The lifting mast of a gantry robot is a 180 mm square tube with a 6 mm wall, open at the top, and its downward end stop has to hang from that end. The stop is a shock absorber with an M64 x 2 body and a 76 mm nut on either side of what holds it, centred 132.5 mm behind the mast's centre line, where it lands on the carriage with up to 40 kN. A 10 mm tooling lead also comes up behind the mast from a hanging loop, turns over with a radius of no less than 60 mm, and goes down inside the tube through M20 x 1.5 glands. The yearly need is 24.

Closing the tube and holding the absorber can be one plate that overhangs to the rear. It is S355, cut by laser, welded on and then tapped for the glands.

The absorber's axis is 42.5 mm behind the mast's face. At 40 kN that bends the plate to 40,000 x 42.5 / (174 x 20² / 6) = 147 MPa at the wall. A 12 mm plate would reach about 400 MPa and yield, so 20 mm it is.

The plate is 174 mm wide, 3 mm inside the tube on each side, which leaves a corner for the weld. It reaches 188 mm back, past the absorber's nut. The hole is 65 mm, plain, because nuts clamp the body from both sides.

One gland thread lies in the overhang and one over the tube's inside. They are 126 mm apart, which gives the lead a 63 mm radius.

CAD program (build123d, mm):

```python
"""Mast cap. It reaches over the carriage's back cheek, the plate behind the mast on which its shock absorber lands."""

from collections import namedtuple
from build123d import *

Tube = namedtuple("Tube", "w h wall r")
CAP_INSET = 3
ABSORBER_HOLE = 65
MAST_TUBE = Tube(180, 180, 6, 14)
MAST_Y = 110
MAST_CAP_T, MAST_CAP_REACH, MAST_GLANDS = 20, 188, [(-62, 165), (-50, 40)]
GLAND_THREAD = 20
CARRIAGE_STOCK = 25
BACK_CHEEK_Y = MAST_Y + MAST_TUBE.h / 2 + 30 + CARRIAGE_STOCK / 2
MAST_ABSORBER = (0, BACK_CHEEK_Y - MAST_Y)


def holes(d, points, depth=None):
    with Locations(*points):
        Hole(d / 2, depth)


front = CAP_INSET - MAST_TUBE.h / 2
with BuildPart() as part:
    with BuildSketch(Plane.XY.offset(-MAST_CAP_T / 2)):
        with Locations((0, front)):
            RectangleRounded(MAST_TUBE.w - 2 * CAP_INSET, MAST_CAP_REACH - front, MAST_TUBE.r - CAP_INSET, align=(Align.CENTER, Align.MIN))
    extrude(amount=MAST_CAP_T)
    holes(ABSORBER_HOLE, [MAST_ABSORBER])
    holes(GLAND_THREAD, MAST_GLANDS)

result = part.part
```
